- Job: join two corner posts at the top of a small robot's cage, and carry one end of its deck.
- Datum: the rail's mid-length, its top face and its outer face.
- Posts: their inner faces lie on the outer face. Each has a 5.5 mm hole for an M5 screw at ±142.9 mm, 12.7 mm below the top. Their side walls are 304.8 mm apart.
- Deck: lies on the top face, flush with the outer face. It has M4 threads in its underside at ±76 mm, 14 mm in from the outer face.
- Side rails: each ends 5.8 mm behind the outer face, with its top 3.2 mm below the deck. No spanner gets into that corner.
- Load: the robot and its load, 17 kg, may be lifted by the two rails, so 83 N at mid-length.
- Dry, indoors. Ten a year.

The rail needs a flat shelf for the deck and an upright face for the posts, which is what an angle is. I saw it from 25.4 x 25.4 x 3.2 mm stock in 6063-T6, 304.8 mm long, to fit between the posts' side walls.

Lifting gives 83 x 286 / 4 = 5.9 N m. At the middle, where the upright wall has a 7 mm hole, that is about 13 MPa, so the stock size has ample strength.

The corner decides the fixing. The 6.4 mm holes at ±142.9 mm take self-clinching M5 nuts, pressed in from inside before assembly. They stand 2 mm proud of the 3.2 mm wall, 5.2 mm in all, and so pass the side rail's end by 0.6 mm. The screws then go in from outside with one tool.

Two 4.5 mm holes in the shelf, 14 mm from the heel, let the deck screws up from below. All holes are drilled in one jig.

The part in OpenSCAD (millimetres):

```openscad
// Upper cross rail, drawn upside down: top face on z = 0, upright wall toward +z, outer face on y = 0, mid-length on x = 0.

$fn = 96;

ANGLE = 25.4;  // stock angle, 1 x 1 x 1/8 inch
WALL = 3.2;
GAUGE = ANGLE / 2;  // hole line, from the heel
SHORT_RAIL = 304.8;  // 12 inch
SIDE_X = SHORT_RAIL / 2 + WALL;
CORNER = SIDE_X - GAUGE;  // corner screws, from the middle of a face
FLAT_GAUGE = 14;  // hole line that leaves a nut room inside the angle
CLEAR_4 = 4.5;  // clearance hole
CLINCH_HOLE = 6.4;
RAIL_HOLE = 7;
DECK_SCREW_X = 76;
BOTH = [-1, 1];
eps = 0.1;

module flat_hole(along, gauge, d)
    translate([along, gauge, -eps])
        cylinder(d = d, h = WALL + 2 * eps);

module web_hole(along, gauge, d)
    translate([along, -eps, gauge])
        rotate([-90, 0, 0])
            cylinder(d = d, h = WALL + 2 * eps);

difference() {
    rotate([90, 0, 90])
        linear_extrude(height = SHORT_RAIL, center = true)
            union() {
                square([ANGLE, WALL]);
                square([WALL, ANGLE]);
            }

    for (s = BOTH) {
        flat_hole(s * DECK_SCREW_X, FLAT_GAUGE, CLEAR_4);
        web_hole(s * CORNER, GAUGE, CLINCH_HOLE);
    }
    web_hole(0, GAUGE, RAIL_HOLE);
}
```
